- Inner side plate of a sandwiched wheel arm on a tracked robot. It lies against a 5 mm core; a second cheek lies on the other side.
- Datum: pivot axis, x to the rear, z down.
- Pivot: plastic bush, 12.06 mm outside, pressed in.
- Wheel axle: M5 at (22, 48.5), up to about 300 N upward on the arm, with the track's pull.
- Two M3 screws join the sandwich at (-7.5, 15.5) and (7.5, -15.5), with nuts on this cheek.
- Spring pin: M3 at (32.7, -15.5), with a 6 mm spacer standing on this cheek. The spring pulls up to 220 N, shared by both cheeks. Its coils, 13 mm across, start 5.7 mm from the pin's centre.
- Fixed stop: 7.85 mm round bar at (-18, -3). The arm swings 10° up and 7° down from here.
- Wet and muddy.
- Yearly need: 300.

The cheek is a flat bell crank: wheel at one end, spring at the other, pivot between. I cut it by laser from 3 mm S235 and ream the 12 mm bush seat, since the bush needs a true bore for its press fit. The steel is blackened, which needs oil to hold off rust.

It has no countersinks. The spacer and the nuts need flat seats, and a flat plate also fits either side of the robot, so one part number does for both.

The metal round the spring pin has a radius of 5 mm, which leaves 0.7 mm to the coils. Half the spring's pull on the pin hole is 110 / (3 × 3) = 12 MPa. Round the wheel axle the radius is 7.5 mm.

A notch in the back edge straddles the stop bar. Its two flanks meet the bar at 10° up and 7° down, so the arm limits its own swing without another part.

The part in build123d (millimetres):

```python
"""Inner front cheek. Without countersinks, so that the tail spacer has a flat seat.

Drawn flat, with z = 0 at mid-thickness: y here is the datum's z, so up in this program is down on the robot.
"""

import math
from build123d import *

CLEAR = {3: 3.4, 4: 4.5, 5: 5.5}  # clearance holes, ISO 273
ROAD_Z = 129
AXLE_BORE = 5.2
PIVOTS = [(-184, 80.5), (-109, 82.5), (-22, 82.5), (65, 82.5), (148, 82.5)]
WHEEL_REACH = 22  # each wheel trails its pivot
SLEEVE_D = 7.85
CHEEK_T = 3
SPRING = {"wire": 2, "coils": 18, "free": 57}  # 6.8 N/mm
FRONT_SPRING = {"wire": 2.3, "coils": 15, "free": 56.5}  # 15.5 N/mm: it also keeps the track taut, and bears its pull in reverse
ARM = {"stop": (-9.5, -12), "post": (57.5, 13.5), "screw": (-6, 11.5), "range": (-7, 17), "tail pin": 4, "spring": SPRING,
       "neck": [(13, 31, 30), (9, 12, 20), (13, -3, 10)], "back": [(-19.5, -5.5, 1.5), (-12, 3, 4), (-11.5, 8, 6), (-9, 15, 20), (0.5, 33, 45)],
       "tail": [(21, -22, 8), (23, -29.5, 2)], "heel": [(14, -38, 8)], "core": [(16, -11, 4), (9, -21, 4)]}
FRONT_ARM = {"stop": (-18, -3), "post": (61.5, 32.5), "screw": (-7.5, 15.5), "range": (-7, 10), "tail pin": 3, "spring": FRONT_SPRING,
             "neck": [(13, 33, 30), (9, 12, 20), (13, -3, 6)], "back": [(-21, 8, 2), (-13, 20, 10), (-3, 35, 45)],
             "tail": [(17, -10, 5)], "heel": [(8, -22.5, 15), (-10, -18, 8)], "core": [(16, -16, 4), (8, -22.5, 4), (-10, -18, 8)]}
ARMS = [FRONT_ARM, ARM, ARM, ARM, ARM]
WHEEL_BOSS_R, TAIL_R = 7.5, 5
STOP_FLANK, STOP_ROOM = 3, 1.5  # the notch reaches so far past the stop's middle, and clears its inner side
BUSH_SEAT_D = 12
SPRING_SPAN = 56
SPRING_ANGLE = 59


def polar(r, angle, about=(0, 0)):
    return about[0] + r * math.cos(math.radians(angle)), about[1] + r * math.sin(math.radians(angle))


def tail_of(arm):
    return polar(-SPRING_SPAN, SPRING_ANGLE, arm["post"])


def screws_of(arm):
    x, z = arm["screw"]
    return [(x, z), (-x, -z)]


def wheel_of(arm):
    return WHEEL_REACH, ROAD_Z - PIVOTS[ARMS.index(arm)][1]


def outline(corners):
    """A face through corners (x, y) or (x, y, radius)."""
    points = [Vector(c[0], c[1]) for c in corners]
    ends = []
    for k, corner in enumerate(corners):
        come, go = (points[k] - points[k - 1]).normalized(), (points[(k + 1) % len(points)] - points[k]).normalized()
        reach = sum(corner[2:]) * math.tan(math.radians(come.get_angle(go)) / 2)
        ends.append((points[k] - come * reach, points[k] + go * reach, come))
    with BuildSketch() as sketch:
        with BuildLine():
            for k, (start, end, come) in enumerate(ends):
                straight = (start - ends[k - 1][1]).dot(come)
                assert straight > -1e-6, f"no room for the radius at {corners[k]}"
                if straight > 1e-6:
                    Line(ends[k - 1][1], start)
                if (end - start).length > 1e-6:
                    TangentArc(start, end, tangent=come)
        make_face()
    face = sketch.face()
    return face if face.normal_at().Z > 0 else -face


def boss(centre, r, before, after):
    """Two corners that lead an outline clockwise round a circle, between two other corners."""
    def touch(corner, hand):
        toward = math.atan2(corner[1] - centre[1], corner[0] - centre[0])
        return math.degrees(toward + hand * math.acos(r / math.dist(corner[:2], centre)))
    first, last = touch(before, -1), touch(after, 1)
    quarter = (first - last) % 360 / 4
    return [(*polar(r / math.cos(math.radians(quarter)), angle, centre), r) for angle in (first - quarter, last + quarter)]


def stop_notch(arm):
    """The notch in the arm's back, clockwise: its flanks meet the stop sleeve at full bump and at full droop"""
    reach, angle = math.hypot(*arm["stop"]), math.degrees(math.atan2(arm["stop"][1], arm["stop"][0]))
    droop, bump = (angle + turn for turn in arm["range"])
    floor, mouth = reach - SLEEVE_D / 2 - STOP_ROOM, reach + STOP_FLANK
    flank = lambda r, at, hand: polar(SLEEVE_D / 2, at + hand * 90, polar(r, at))
    return [(*flank(mouth, bump, 1), 1), (*flank(floor, bump, 1), 2.5), (*polar(floor + 0.5, (droop + bump) / 2), 6),
            (*flank(floor, droop, -1), 2.5), (*flank(mouth, droop, -1), 1)]


def arm_outline(arm, with_tail):
    """A bell crank: up the back to the wheel, down the neck, round the tail and back to the stop."""
    head = boss(wheel_of(arm), WHEEL_BOSS_R, arm["back"][-1], arm["neck"][0])
    lower = arm["tail"] + boss(tail_of(arm), TAIL_R, arm["tail"][-1], arm["heel"][0]) + arm["heel"] if with_tail else arm["core"]
    with BuildSketch() as sketch:
        add(outline(arm["back"] + head + arm["neck"] + lower + stop_notch(arm)))
        Circle(BUSH_SEAT_D / 2, mode=Mode.SUBTRACT)
        with Locations(wheel_of(arm)):
            Circle(AXLE_BORE / 2, mode=Mode.SUBTRACT)
        with Locations(*screws_of(arm)):
            Circle(CLEAR[3] / 2, mode=Mode.SUBTRACT)
        if with_tail:
            with Locations(tail_of(arm)):
                Circle(CLEAR[arm["tail pin"]] / 2, mode=Mode.SUBTRACT)
    return sketch.sketch


with BuildPart() as plate:
    extrude(arm_outline(FRONT_ARM, True), amount=CHEEK_T / 2, both=True)

result = plate.part
```
